Under the right wing of an unmanned aeroplane, an aileron's servo sits behind an opening in the skin, and its arm and pushrod hang out into the air. One removable part must close the opening and house them. Distances are from the hinge line and from the upright plane in which the rod moves.

- The skin's opening runs from 80 to 152 mm ahead of the hinge line, and from 112 mm inboard to 14 mm outboard of the rod's plane.
- Anchor nuts for M4 sit 122 mm inboard and 24 mm outboard, 90 and 142 mm ahead.
- The servo's shaft is 105 mm ahead of the hinge line and 12 mm below it. Its arm hangs down, reaches 37.5 mm to its end, and swings about 31° one way and 23° the other.
- A 4 mm rod runs aft from the arm, about 45 mm below the hinge line. Its joints are 12 mm wide.
- The skin is gently curved, about 30 mm below the hinge line at the arm.
- 250 km/h, rain, sun, and knocks from hands. Six a year.

The arm's end hangs about 20 mm out of the skin, so a flat lid won't do. I make a thin lid with a tunnel along the rod. With a double-curved face and six pieces a year, sintered nylon needs no tool, and PA12 is tough enough for a knock.

The lid is 162 × 94 mm and follows the skin's curve, so it overlaps the opening by at least 8 mm all round. It is 2.5 mm thick, a little more at the tunnel's sides, and just under 2 mm on the steep start of the ramp. It needs that at 250 km/h. The wind's pressure is then 3 kPa, and if a third of it sucks at the lid, the front edge bows out by about 0.5 mm between its screws, which stand 146 mm apart (a strip clamped at both ends, E = 1700 MPa). A lid of 1.2 mm would bow by about 5 mm. Lid, skin and anchor nut take up 8.6 mm, so I ask the wing's designer for M4 × 10 screws here in place of M4 × 8. Four 4.5 mm holes take the M4 screws, and the servo can be reached by undoing them.

The tunnel is 28 mm wide inside, against joints of 12 mm. It starts from nothing at the front edge and rises in a smooth ramp to 27 mm, which keeps the drag low. So the lid itself shuts the front end down to the skin. A start only 1 mm high would leave a slit 28 mm wide that faces the wind, and rain would be driven in. Below the arm about 7 mm stay free, and the ramp clears the arm's forward swing, because the arm's end rises as it swings. The rear is open at 26 mm, with about 5 mm under the rod. Rain that gets in doesn't all run out there: with the wing level, the rear lip lies about 4 mm higher than the tunnel's lowest point near the arm, and a puddle would stay. So the lid has a 6 mm drain hole there, in the rod's plane and 108 mm ahead of the hinge line.

The model, in CadQuery:

```python
"""Aileron cover right.

The origin lies on the floor, in the aeroplane's middle plane; x runs to its left, y aft and z up.
The rod's plane is x = -2800, where the hinge line lies at y = 130, z = 668.5. The cover is drawn for the left wing and mirrored.
"""

import math
import cadquery as cq

BOND = 0.1  # gap between the skin and the lid
CLEAR = {3: 3.4, 4: 4.5, 5: 5.5, 6: 6.6, 8: 9}  # clearance holes, ISO 273
ROOT_X = 365
TIP_X = 3400
CHORD_Z = 660
ROOT_NOSE, ROOT_TAIL = -320, 320
WING = (ROOT_X, TIP_X, ROOT_NOSE, ROOT_TAIL, -140, 220, CHORD_Z, 0.18, 0.03)
WING_HINGE_Y = 130
AILERON_X = 2800
COVER = (-130, 32, -160, -66)
COVER_T = 2.5  # a thinner lid bows between its screws in the wind
DRAIN_Y, DRAIN_D = -108, 6  # at the tunnel's lowest point, from the hinge line
COVER_SCREWS = [(x, y) for x in (-122, 24) for y in (-142, -90)]


def steps(first, last, count):
    return [first + (last - first) * k / (count - 1) for k in range(count)]


def closed(*runs):
    """A closed outline: a smooth curve through each run of points, and straight lines between the runs."""
    edges = []
    for run, after in zip(runs, runs[1:] + runs[:1]):
        edges.append(cq.Edge.makeSpline(run, parameters=list(range(len(run)))))
        if (run[-1] - after[0]).Length > 1e-4:
            edges.append(cq.Edge.makeLine(run[-1], after[0]))
    return cq.Wire.assembleEdges(edges)


def ordinate(t, side, thick, camber):
    """A four-digit aerofoil at t squared of its chord, as a share of the chord."""
    c = t * t
    half = 5 * thick * (0.2969 * t - 0.126 * c - 0.3516 * c**2 + 0.2843 * c**3 - 0.1 * c**4)
    return half + side * camber * (c * (0.8 - c) / 0.16 if c < 0.4 else (0.2 + c * (0.8 - c)) / 0.36)


def chord(x):
    """The wing's nose and tail at x."""
    x0, x1, nose0, tail0, nose1, tail1 = WING[:6]
    f = (x - x0) / (x1 - x0)
    return nose0 + (nose1 - nose0) * f, tail0 + (tail1 - tail0) * f


def foil(x, t):
    """A point on the lower face of the wing."""
    z, thick, camber = WING[6:]
    nose, tail = chord(x)
    return cq.Vector(x, nose + (tail - nose) * t * t, z - (tail - nose) * ordinate(t, -1, thick, camber))


def chord_at(x, y):
    nose, tail = chord(x)
    return math.sqrt((y - nose) / (tail - nose))


def point(y, x, lift):
    """A point `lift` below the wing's underside."""
    return foil(x, chord_at(x, y)) - cq.Vector(0, 0, lift)


def on_foil(x, y):
    """A workplane on the wing's underside. Its z points out."""
    t = chord_at(x, y)
    along = foil(x + 0.5, t) - foil(x - 0.5, t)
    aft = foil(x, t + 0.002) - foil(x, t - 0.002)
    return cq.Workplane(cq.Plane(origin=foil(x, t), xDir=aft, normal=aft.cross(along)))


def blister(stations, across, arch, rise, wall=COVER_T):
    """A thin cover on a skin, with a tunnel along it. rise gives the tunnel's height at each station."""
    sections = []
    for u, high in zip(stations, rise):
        runs = []
        for lift, grow in ((BOND, 0), (BOND + wall, 0.09)):
            a, b = arch[0] - grow * (arch[1] - arch[0]), arch[1] + grow * (arch[1] - arch[0])
            vault = [
                point(u, (a + b) / 2 + (a - b) / 2 * math.cos(k), lift + high * round(math.sin(k), 9) ** 0.8)
                for k in steps(0, math.pi, 9)
            ]
            runs.append([
                [point(u, w, lift) for w in steps(across[0], a, 4)],
                vault,
                [point(u, w, lift) for w in steps(b, across[1], 4)],
            ])
        sections.append(closed(*runs[0], *(run[::-1] for run in runs[1][::-1])))
    return cq.Workplane(obj=cq.Solid.makeLoft(sections))


x, y = AILERON_X, WING_HINGE_Y
stations, span = steps(y + COVER[2], y + COVER[3], 7), (x + COVER[0], x + COVER[1])

# it starts at 0, which shuts its front to the wind
piece = blister(stations, span, (x - 14, x + 14), (0, 13, 22, 26, 27, 27, 26))

drain = cq.Workplane("XY", origin=(x, y + DRAIN_Y, CHORD_Z)).circle(DRAIN_D / 2).extrude(90, both=True)
piece = piece.cut(drain)

for dx, dy in COVER_SCREWS:
    piece = piece.cut(on_foil(x + dx, y + dy).circle(CLEAR[4] / 2).extrude(5, both=True))

result = piece.mirror("YZ")
```
